Under the nose of a robot's arm, a spline nut turns in its bearing at up to 400 rpm, within reach of hands. A guard must close that bearing from below.

- Datum: the nut's axis and the arm's underside, z = 0.
- The bearing's fixed ring, Ø66, sticks out to z = −6.
- The turning nut, Ø50, goes on down to z = −34 and must stay free.
- The arm's floor has three M4 threads on Ø75, at 30°, 150° and 270°.
- Fitters set the tool's zero angle by eye, and need a mark at 50° that they can see from below.
- No load beyond a knock; some grease; dry hall.
- Quantity: 500 a year.

Acetal suits a guard beside a turning steel nut: it stands grease, and does little harm if a knock pushes it against the nut. At 500 a year I turn it from rod and drill it in a jig, without a mould.

It is a shallow cup, Ø86 and 10 mm high. Its inside is Ø67, 0.5 mm clear of the bearing's ring, and its 2.5 mm floor lies 1.5 mm below that ring. The hole in the floor is Ø51.5, which leaves 0.75 mm round the nut: too little for a finger.

The wall is thick enough to take the three M4 screws through its full height. A dot, Ø2 and 1 mm deep, is drilled in the underside at 50° and radius 30, as the mark for the zero angle.

The model, in build123d:

```python
"""Nut guard. Closes the spline nut's bearing from below; z = 0 against the frame."""

import math
from build123d import *

CLEAR = {3: 3.4, 4: 4.5, 5: 5.5, 6: 6.6, 12: 13.5}
DOWN = (Align.CENTER, Align.CENTER, Align.MAX)


def ring(pcd, count, start=0):
    """Points spread evenly on a circle."""
    turns = [math.radians(start + 360 * k / count) for k in range(count)]
    return [(pcd / 2 * math.cos(t), pcd / 2 * math.sin(t)) for t in turns]


def polar(r, degrees):
    return ring(2 * r, 1, degrees)[0]


TRACK_ANGLE = 50
NUT_D = 50
NUT_RING_D = 66
GUARD_D, GUARD_H, GUARD_WALL, GUARD_HOLES = 86, 10, 2.5, ring(75, 3, 30)
ROLL_MARK, ROLL_MARK_AT = (2, 1), polar(30, TRACK_ANGLE)  # at the tool's zero angle, a straight groove in its shaft points at this dot


def below(points, z):
    """Places that look down, for holes that go up from an underside."""
    return Locations(*[Location((x, y, z), (180, 0, 0)) for x, y in points])


def spin(profile, mode=Mode.ADD):
    """Revolves a half section (r, z) about z."""
    revolve(Plane.XZ * Face(Wire.make_polygon(profile)), Axis.Z, mode=mode)


def bore(d, depth, lead=0):
    """A flat-bottomed hole down from the current places, with its lead-in."""
    Cylinder(d / 2, depth, align=DOWN, mode=Mode.SUBTRACT)
    if lead:
        Cone(d / 2, d / 2 + lead, lead, align=DOWN, mode=Mode.SUBTRACT)


outer, inner, hole = GUARD_D / 2, NUT_RING_D / 2 + 0.5, NUT_D / 2 + 0.75
with BuildPart() as guard:
    spin([(hole, -GUARD_H), (outer - 1, -GUARD_H), (outer, 1 - GUARD_H), (outer, 0), (inner, 0), (inner, GUARD_WALL - GUARD_H), (hole, GUARD_WALL - GUARD_H)])
    with Locations(*GUARD_HOLES):
        bore(CLEAR[4], GUARD_H)
    with below([ROLL_MARK_AT], -GUARD_H):
        bore(*ROLL_MARK)

result = guard.part
```
